A sealed vacuum capacitor needs an insulating wall between its two terminals, good for 10 kV peak in test and 6 kV peak at work, and with at least 35 mm of surface path in outside air. A soft copper collar is brazed squarely to each end at 800 °C; its foot covers a ring from 72.4 to 75.5 mm diameter, and the filler spreads from 70.6 to 79.2 mm, all on one axis. Inside, a live electrode 65 mm across moves along that axis in high vacuum, and a fixed one, 66 mm across, reaches 3 mm into one end of the wall; outside, the wall sees atmospheric pressure, about 500 N of end load and up to 125 °C, and must stay within 90 mm diameter, for 3,000 units a year.

Glass would soften at 800 °C, so the wall is alumina: it stands the furnace, holds vacuum and insulates at 125 °C.

The height of 40 mm gives the 35 mm path with some in hand. A 70 mm bore clears the moving electrode by 2.5 mm all round and the fixed one by 2 mm. With 80 mm outside the wall is 5 mm thick, and the flat end between its chamfers runs from 70.6 to 79.4 mm, which holds the whole filler band.

Strength doesn't decide the wall. The end load gives 500 / 1,178 = 0.42 N/mm², and air pressure squeezes the ring with about 0.8 N/mm².

The ring is pressed isostatically and fired. An even wall without steps shrinks evenly. Only the ends are ground, because the butt seals need them flat; they are then metallised so that the filler wets them. The outside is glazed to stay clean. All four edges have 0.3 mm chamfers against chipping.

The part in CadQuery (millimetres):

```python
"""Insulator."""

import cadquery as cq

EDGE = 0.3
CERAMIC_D, CERAMIC_H = 80, 40
CERAMIC_BORE = 70

result = (
    cq.Workplane("XY")
    .circle(CERAMIC_D / 2)
    .circle(CERAMIC_BORE / 2)
    .extrude(CERAMIC_H)
    .edges("%CIRCLE")
    .chamfer(EDGE)
)
```
